A drone's camera hangs through a round hole in the belly plate. We need the piece that lines this hole, carries the camera's rubber mounts and keeps spray from the gap out of the electronics above.

Measure from the plate's top face, on the camera's pan axis. The plate is 1.2 mm thick and its hole 92.5 mm across. The camera's head is 80 mm across; it turns 170° to either side in the hole and sways a little on its mounts. The camera is lowered in from above, and below its head it is 83.4 mm across. Four mounts, 12 mm across, stand at the corners of a 72 mm square with their feet 2 mm above the plate; M3 screws reach them from below. Above the hole hangs a flat shield, 89 mm across, its underside 26.25 mm up. It sways with the camera, so leave 3 mm under it for a soft foam ring.

The camera weighs 0.5 kg, so the mounts bring 5 N. One for each aircraft, 100 a year.

Spray that passes the gap round the camera must meet a wall up to the shield. So the ring rises through the plate as a hood, 23.25 mm high, which leaves the 3 mm for the foam. The hood's wall is 1 mm. A rim at its top widens to 89 mm to give the foam a land; the mounts begin 44.9 mm from the axis, so a plain round rim would clear them by only 0.4 mm at rest. The head may sway 2 mm, and mounts that lean on the rim pass the airframe's shaking to the camera. So the rim has four round notches, 15.8 mm across on the mounts' axes; they leave the hood's wall whole, 1.9 mm of room for the rubber and at least 1 mm of land for the foam. At worst a mount touches in the last 0.1 mm of sway, just before the head itself meets the bore. The foam ring stays round: where it overhangs a notch, it is soft enough to give way to the rubber.

The bore is 84 mm, which gives the 80 mm head 2 mm all round for its sway. It can't be smaller: the camera's widest part passes it with 0.3 mm all round. Below, the ring covers the plate's cut edge with a 92 mm collar that stands 4 mm proud and is chamfered.

A 2 mm flange rests on the plate, with four round ears under the mounts. The mounts' own screws clamp ears and plate together, so the ring needs none of its own.

With thin walls, little load and 100 a year, I sinter it in PA12.

CAD program (OpenSCAD, mm):

```openscad
// Camera ring. Lines the belly's opening; z = 0 on top of the belly plate.

$fn = 192;
eps = 0.01;

ARM_Z = 270;
M3_CLEAR = 3.4;
HUB_HALF = 39;
CAMERA_Z = 163;
RING_OD = 92;
RING_ID = 84;
RING_DROP = 4;
HOOD_WALL = 1;  // the ring rises as a hood, and the shield above closes it
HOOD_RIM_D = 89;
SHIELD_T = 0.75;
HOOD_SEAL_T = 3;
HOOD_NOTCH_D = 15.8;  // keeps the rim off the mounts' rubber when the camera sways
PAN_CAP_Z = [95, 99];
DAMPER_D = 12;
DAMPER_PITCH = 72;
RING_FLANGE = 2;
RING_CHAMFER = 1;
BELLY_T = 1.21;
BELLY_TOP = ARM_Z - HUB_HALF;

DAMPERS = [for (i = [-1, 1], j = [-1, 1]) [i, j] * DAMPER_PITCH / 2];
HOOD_H = CAMERA_Z + PAN_CAP_Z[0] - SHIELD_T - HOOD_SEAL_T - BELLY_TOP;

// Cylinders between two heights.
module posts(d, z, at = [[0, 0]]) {
    for (p = at)
        translate([p[0], p[1], z[0]])
            cylinder(d = d, h = z[1] - z[0]);
}

// Ring, flange, hood and rim in one section.
module ring_body() {
    bottom = -BELLY_T - RING_DROP;
    hood_r = RING_ID / 2 + HOOD_WALL;
    rotate_extrude()
        polygon([
            [RING_ID / 2, bottom],
            [RING_OD / 2 - RING_CHAMFER, bottom],
            [RING_OD / 2, bottom + RING_CHAMFER],
            [RING_OD / 2, 0],
            [RING_OD / 2 + 2, 0],
            [RING_OD / 2 + 2, RING_FLANGE],
            [hood_r, RING_FLANGE],
            [hood_r, HOOD_H - HOOD_WALL],
            [HOOD_RIM_D / 2, HOOD_H - HOOD_WALL],
            [HOOD_RIM_D / 2, HOOD_H],
            [RING_ID / 2, HOOD_H]
        ]);
}

difference() {
    union() {
        ring_body();
        posts(DAMPER_D + 3, [0, RING_FLANGE], DAMPERS);
    }
    posts(HOOD_NOTCH_D, [HOOD_H - HOOD_WALL - eps, HOOD_H + eps], DAMPERS);
    posts(M3_CLEAR, [-eps, RING_FLANGE + eps], DAMPERS);
}
```
